The turning half of a small camera motor, which also joins the motor's shaft to the camera frame. Depths are from its open rim.

- Magnet ring: 28 mm outside, 24.6 mm inside, 4.5 mm long, glued in with its far end at depth 5.6.
- Fixed parts inside: coils to depth 6.5 within 11.4 mm radius, a tube to depth 7.3 within 8 mm.
- Shaft: 7.53 mm across, seat 5 mm long, its shoulder at depth 7.6; pressed in.
- Camera frame: flat face with a 10.5 mm bore, and M2 threads 8.5 mm ahead of and behind the axis when the camera looks level. The open rim faces the craft's right side.
- A fixed 2 mm pin, 14.5 mm from the axis and 16° forward of upright, reaches 0.8 mm past the rim. It must stop the camera at 95° down and 35° up.
- Peak torque 0.022 N m; 500 a year.

Magnet, shaft and camera share one axis, so this is a turned cup, 33 mm across, with magnet seat and shaft seat cut in one chucking. The magnet sits in a 28.04 mm bore against a shoulder. Behind it the cup is relieved to 25 mm and depth 7.6, which clears the fixed tube by 0.3 mm.

The floor is 2 mm thick. A hub 3 mm long beyond it centres the camera frame and lengthens the shaft seat to 5 mm. The hub wall is only 1.5 mm, and the seat is 7.5 mm for a 7.53 mm shaft. If the hub took all of that, its stress would be 0.03 / 7.5 × 71 GPa = 284 MPa. That is more than 6061 stands, so the cup is 7075-T6.

Two countersunk M2 screws go in from inside. The stop is a groove milled in the rim, 2.4 mm wide and 1 mm deep. It is 128.4° long between end centres, which with the pin's play gives 130° of travel.

The part in OpenSCAD (millimetres):

```openscad
// Pitch rotor. The open rim lies at z = 0, and z is the depth. With the camera level, x points aft and y up.

$fn = 96;
eps = 0.01;

CLEAR = 2.2;  // M2 screw: clearance hole
SINK = 4.5;  // M2 screw: countersink for ISO 10642
BOND = 0.04;
LEAD = 0.3;
DOWEL_D = 2;
PITCH_MAGNET = [28, 24.6, 4.5];
STOP_DOWN = 95;
STOP_UP = 35;
STOP_R = 14.5;
STOP_ANGLE = 106;
GROOVE_W = 2.4;
GROOVE_DEPTH = 1;
GROOVE_PLAY = (GROOVE_W - DOWEL_D) / 2 / STOP_R * 180 / PI;
GROOVE_START = STOP_ANGLE - STOP_DOWN + GROOVE_PLAY;
GROOVE_SWEEP = STOP_DOWN + STOP_UP - 2 * GROOVE_PLAY;
CUP_R = 16.5;
CUP_L = 9.6;
CUP_DEPTH = 7.6;
CUP_SEAT = 5.6;
CUP_HUB_D = 10.5;
CUP_HUB_L = 3;
CUP_SCREWS = [[-8.5, 0], [8.5, 0]];
SHAFT_SEAT = 7.5;
PILOT_R = (CUP_HUB_D - 0.05) / 2;  // the hub's diameter grows by 0.02 when the shaft is pressed in
CUP_RIM = [[CUP_R - 0.4, 0], [CUP_R, 0.4]];
CUP_OUTSIDE = [
    [CUP_R, CUP_L - 0.4],
    [CUP_R - 0.4, CUP_L],
    [PILOT_R, CUP_L],
    [PILOT_R, CUP_L + CUP_HUB_L - LEAD],
    [PILOT_R - LEAD, CUP_L + CUP_HUB_L]
];
CUP_INSIDE = [
    [SHAFT_SEAT / 2, CUP_L + CUP_HUB_L],
    [SHAFT_SEAT / 2, CUP_DEPTH + LEAD],
    [SHAFT_SEAT / 2 + LEAD, CUP_DEPTH],
    [12.5, CUP_DEPTH],
    [12.5, CUP_SEAT],
    [PITCH_MAGNET[0] / 2 + BOND / 2, CUP_SEAT],
    [PITCH_MAGNET[0] / 2 + BOND / 2, LEAD],
    [PITCH_MAGNET[0] / 2 + BOND / 2 + LEAD, 0]
];


// A screw hole that goes up from z = 0, with its 90 degree countersink at the bottom.
module screw_hole() {
    translate([0, 0, -eps]) {
        cylinder(d = CLEAR, h = CUP_L - CUP_DEPTH + 2 * eps);
        cylinder(r1 = SINK / 2 + eps, r2 = 0, h = SINK / 2 + eps);
    }
}

// The groove for the stop dowel, with round ends.
module stop_groove() {
    translate([0, 0, -eps]) {
        rotate([0, 0, GROOVE_START])
            rotate_extrude(angle = GROOVE_SWEEP)
                translate([STOP_R - GROOVE_W / 2, 0])
                    square([GROOVE_W, GROOVE_DEPTH + eps]);
        for (a = [GROOVE_START, GROOVE_START + GROOVE_SWEEP])
            rotate([0, 0, a])
                translate([STOP_R, 0, 0])
                    cylinder(d = GROOVE_W, h = GROOVE_DEPTH + eps);
    }
}

module cup() {
    difference() {
        rotate_extrude()
            polygon(concat(CUP_RIM, CUP_OUTSIDE, CUP_INSIDE));
        for (p = CUP_SCREWS)
            translate([p[0], p[1], CUP_DEPTH])
                screw_hole();
        stop_groove();
    }
}

cup();
```
